The right side of a field rover's rectangular top frame joins a front and a rear cross member, both 40 mm square aluminium 6061 tube with ends cut at 45°. The frame is 1,400 mm long outside. Measured from its front face, three removable hoops are fastened with M5 on the outer face at 20, 700 and 1,380 mm, at mid-height, and can be reached from outside only. A cable chain of about 0.3 kg ends on the top face at 1,300 mm, on two M3 screws 19 and 33 mm in from the outer face.

A front wheel can push the front of the frame sideways with 400 N while the rear stands firm; both sides share this. Ten are needed a year, for outdoor use.

Because the cross members are aluminium and 40 mm square, this piece is the same tube in 6061-T6, so that it can be welded all round. It is sawn to 1,400 mm outside with a 45° mitre at each end, which closes the corners without caps.

Sideways, each side takes 200 N. With stiff corners that bends the tube by 200 x 0.68 = 136 N m at the weld. A 3 mm wall gives a section modulus of about 5 cm³, so the stress is 27 MPa; aluminium softened by welding stands about 110.

The hoops need threads in a closed tube, so the outer wall has three 7 mm holes for M5 blind rivet nuts. The chain is light, and M3 threads tapped straight into the 3 mm top wall, six turns deep, hold it. All holes are drilled in one jig before welding.

The part in build123d (millimetres):

```python
"""Right side tube. The origin is its middle: x runs to the rear, so the frame's front face is at x = -700; the outer face is at y = -20, and z is up."""

from build123d import *

Y = Vector(0, 1, 0)
Z = Vector(0, 0, 1)
CUT = Mode.SUBTRACT
SIDES = (-1, 1)
RIVET_NUT = {4: (6, 10.5), 5: (7, 11.5)}  # hole and length
TUBE, TUBE_R = 40, 3
WALL = 3
WIDTH, LENGTH = 1420, 1400
SIDE_X = (WIDTH - TUBE) / 2
HOOP_Y = (TUBE / 2, LENGTH / 2, LENGTH - TUBE / 2)
RAIL_X = 624
PLATE_U = 19
PLATE_T = 6
BEAM_L = 2 * (RAIL_X + PLATE_U)
CHAIN_END_Y = 1300
LEDGE_HOLES = (28, 42)
CHAIN_HOLES = LEDGE_HOLES[1] - LEDGE_HOLES[0]
CHAIN_X = BEAM_L / 2 + PLATE_T + sum(LEDGE_HOLES) / 2


def on(point, way=Z, across=None):
    """The place at a point whose z points along way."""
    return Location(Plane(origin=Vector(point), z_dir=Vector(way), x_dir=across))


def bosses(d, points, way, length, mode=Mode.ADD):
    with Locations(*[on(p, way) for p in points]):
        Cylinder(d / 2, length, align=(Align.CENTER, Align.CENTER, Align.MIN), mode=mode)


def holes(d, points, way, depth):
    bosses(d, points, way, depth, CUT)


def square_tube(length, mitres=(), side=TUBE, wall=WALL, radius=TUBE_R):
    """A tube along x; mitred ends are short on the +y side."""
    with BuildSketch(Plane.YZ) as s:
        RectangleRounded(side, side, radius)
        if radius > wall:
            RectangleRounded(side - 2 * wall, side - 2 * wall, radius - wall, mode=CUT)
        else:
            Rectangle(side - 2 * wall, side - 2 * wall, mode=CUT)
    extrude(s.sketch, length / 2, both=True)
    for end in mitres:
        split(bisect_by=Plane(origin=(end * (length - side) / 2, 0, 0), z_dir=(-end, -1, 0)))


chain = True

with BuildPart() as p:
    square_tube(LENGTH, SIDES)
    holes(RIVET_NUT[5][0], [(y - LENGTH / 2, -TUBE / 2, 0) for y in HOOP_Y], Y, WALL)
    if chain:
        holes(3, [(CHAIN_END_Y - LENGTH / 2, SIDE_X - CHAIN_X + k * CHAIN_HOLES / 2, TUBE / 2) for k in SIDES], -Z, WALL)

result = p.part
```
